- One of two columns that carry a serving robot's three trays, its roof and its head.
- Datum: middle of the inner face at the foot; x outward, y rearward, z up.
- Base plate at z 0: M8 screws from below at x 10, y ±17 and ±43.
- Crossbeam at z 832: M8 screws from above at x 10, y ±17.
- Tray brackets: M5 screws at y ±30, in eleven rows from z 84 to 734, 65 apart; a gusset's at z 766. They pass 12 mm screws through 4.5 to 5 mm of sheet.
- Cables: a bundle through 16 mm grommets at x 11, y 0, from end to end.
- Room: 30 mm outward, 112 front to rear; but the deck is lowered over the standing column and comes to rest at z 53 to 62, so from z 53 to the top the column must pass through the deck's opening, 21 × 101 mm, with 0.5 mm to spare all round.
- Loads: 75 N per tray, 20 mm off the inner face; 70 N sideways at the top.
- 4,000 a year; the same piece serves left and right.

A constant section with holes is an extrusion's job: 6063-T6, 20 × 100 mm, sawn to 832 mm and drilled in a jig.

The section is lopsided on purpose. The inner wall is 5 mm, which gives the M5 bracket screws one diameter of thread. The outer wall only closes the box and is 2.5 mm. Three hollows lie between them. The middle one, 21 × 12.5 mm, is the cable duct, and the outer two leave room for the tips of the bracket screws.

Four round ports run the whole length between and beside the hollows. Tapped M8 for 22 mm at the ends, they take the end screws without any welded foot. The top uses only the middle two.

As a plain cantilever with 70 N at its top, the column bends by about 3.4 mm and sees 11 MPa; the crossbeam stiffens it further. Front and rear are alike, so turning the piece round makes the other side.

The model, in CadQuery:

```python
"""Upright. Drawn about the middle of its thickness, with its foot at z 240: the brief's datum lies here at x -10, y 0, z 240."""

import cadquery as cq

UPPER_T = 5
UPPER_Z = 235
UPPER_TOP = UPPER_Z + UPPER_T
UPRIGHT_Y = 20
UPRIGHT_T = 20
UPRIGHT_W = 100
UPRIGHT_TOP = 1072
UPRIGHT_PORTS = (-43, -17, 17, 43)
TRAY_Z = (340, 600, 860)
TRAY_HOLE_Y, TRAY_HOLE_PITCH, TRAY_HOLE_COUNT, TRAY_HOLE_DROP = (UPRIGHT_Y - 30, UPRIGHT_Y + 30), 65, 11, 16
GUSSET_SCREW_Z = 1006


def oblong(w, h, r, x=0, y=0):
    """A bar with rounded corners over the full height of the upright."""
    return (
        cq.Workplane("XY", origin=(x, y, UPPER_TOP))
        .rect(w, h)
        .extrude(UPRIGHT_TOP - UPPER_TOP)
        .edges("|Z")
        .fillet(r)
    )


def tray_holes():
    return [(y, TRAY_Z[0] - TRAY_HOLE_DROP + k * TRAY_HOLE_PITCH) for k in range(TRAY_HOLE_COUNT) for y in TRAY_HOLE_Y]


def gusset_holes():
    return [(y, GUSSET_SCREW_Z) for y in TRAY_HOLE_Y]


UPRIGHT_THREAD = 22

# Outline, voids and screw ports of the extrusion; its thick wall takes the trays' screws.
upright = oblong(UPRIGHT_T, UPRIGHT_W, 2)
for y, w in ((-30, 13), (0, 21), (30, 13)):
    upright = upright.cut(oblong(12.5, w, 2, 1.25, y))

ports = [(0, y) for y in UPRIGHT_PORTS]
foot = cq.Workplane("XY", origin=(0, 0, UPPER_TOP))
top = cq.Workplane("XY", origin=(0, 0, UPRIGHT_TOP))
wall = cq.Workplane("YZ", origin=(-UPRIGHT_T / 2, 0, 0))
screws = [(y - UPRIGHT_Y, z) for y, z in tray_holes() + gusset_holes()]

upright = (
    upright
    .cut(foot.pushPoints(ports).circle(6.8 / 2).extrude(UPRIGHT_TOP - UPPER_TOP))
    .cut(foot.pushPoints(ports).circle(8 / 2).extrude(UPRIGHT_THREAD))
    .cut(top.pushPoints(ports[1:3]).circle(8 / 2).extrude(-UPRIGHT_THREAD))
    .cut(wall.pushPoints(screws).circle(5 / 2).extrude(6))
)

result = upright
```
